Two uprights form the mast of a wall printer. Each stands on a 40 mm wide beam, from which an M8 bolt rises 17 mm on the upright's axis. Cross-bars 40 mm square meet its inner side, centred 465, 1,070, 1,625 and 2,180 mm above its foot, and are held by brackets. Along the outer side run carriage rollers with 45° flanks and a rim 36 mm across and 6.1 wide; their axes lie 15 mm off the face, and each presses with up to 800 N. Up to 2,195 mm above the foot, the rear must take clamped plates at adjustable heights. One of them holds a belt that pulls down with up to 1,500 N, 37 mm behind the upright's axis and 45 mm outward of it. The mast is used indoors and 300 uprights are needed a year.

Brackets, rollers and adjustable plates all ask for a slot, each on a different face. A 40 × 40 profile with a slot in every face supplies them in one stock section, so the post is simply sawn to 2,200 mm. That puts its top level with the highest cross-bar.

The slot is 8.2 mm wide and its edges are bevelled by 2 mm at 45°. The rollers' flanks run on those bevels, and no separate rail is needed.

The belt's 1,500 N won't buckle the post, but it bends it too far. As a free-standing column the post would buckle at about π² × 69,000 × 103,000/(4 × 2,200²) = 3,600 N. The cross-bars stiffen it only in the plane of the mast. Front to back, the belt's lever of 37 mm would lean the top of a lone post by 1,500 × 37 × 2,200²/(2 × 69,000 × 103,000) = 19 mm, and by 9 mm if the other upright took half. That is too much for a straight print. Before the mast is built it needs a strut, such as steel tube 20 × 20 × 2, from the highest cross-bar down to the rear of the frame under the mast. The control box stands there, so the strut must slant outward and pass it on the belt's side, behind the lift motor. With its top so held, the post bows by only 1,500 × 37 × 2,200²/(27 × 69,000 × 103,000) = 1.4 mm.

The core bore of 6.8 mm is the tapping size for M8, so the foot needs only a thread, 22 mm deep.

The part in FreeCAD (millimetres):

```python
"""Post, lying along x with its middle at the origin; its foot is the tapped end, at -x."""

import FreeCAD as App
import Part
from FreeCAD import Vector

PROFILE = 40
HALF = PROFILE / 2
SLOT_W, SLOT_LIP, SLOT_DEEP, SLOT_ROOM, SLOT_FLOOR, SLOT_VEE = 8.2, 4.5, 12.2, 20, 13.2, 2
CORE_BORE, CORE_TAP, VOID, VOID_WALL = 6.8, 22, 6, 2
BASE_Z = 260
BASE_TOP = BASE_Z + PROFILE
MAST_TOP = 2500


def t_slot():
    """The slot's corners as (along the face, depth)."""
    half = [
        (SLOT_W / 2 + SLOT_VEE, 0),
        (SLOT_W / 2, SLOT_VEE),
        (SLOT_W / 2, SLOT_LIP),
        (SLOT_ROOM / 2, SLOT_LIP),
        (SLOT_ROOM / 2, SLOT_DEEP - (SLOT_ROOM - SLOT_FLOOR) / 2),
        (SLOT_FLOOR / 2, SLOT_DEEP),
    ]
    return [(-u, d) for u, d in half] + half[::-1]


def extrusion(length):
    """A square profile with one slot in each face and a void in each corner."""
    side = [(u, d - HALF) for u, d in t_slot()] + [(HALF - 0.8, -HALF), (HALF, 0.8 - HALF)]
    rim = []
    for cos, sin in ((1, 0), (0, 1), (-1, 0), (0, -1)):
        rim += [Vector(-length / 2, u * cos - v * sin, u * sin + v * cos) for u, v in side]
    body = Part.Face(Part.makePolygon(rim + rim[:1])).extrude(Vector(length, 0, 0))

    inner = HALF - VOID_WALL - VOID
    for y in (-inner - VOID, inner):
        for z in (-inner - VOID, inner):
            body = body.cut(Part.makeBox(length, VOID, VOID, Vector(-length / 2, y, z)))
    return body


length = MAST_TOP - BASE_TOP
foot = Vector(-length / 2, 0, 0)

bar = extrusion(length)
bar = bar.cut(Part.makeCylinder(CORE_BORE / 2, length, foot, Vector(1, 0, 0)))
bar = bar.cut(Part.makeCylinder(8 / 2, CORE_TAP, foot, Vector(1, 0, 0)))  # M8

result = bar
Part.show(result)
```
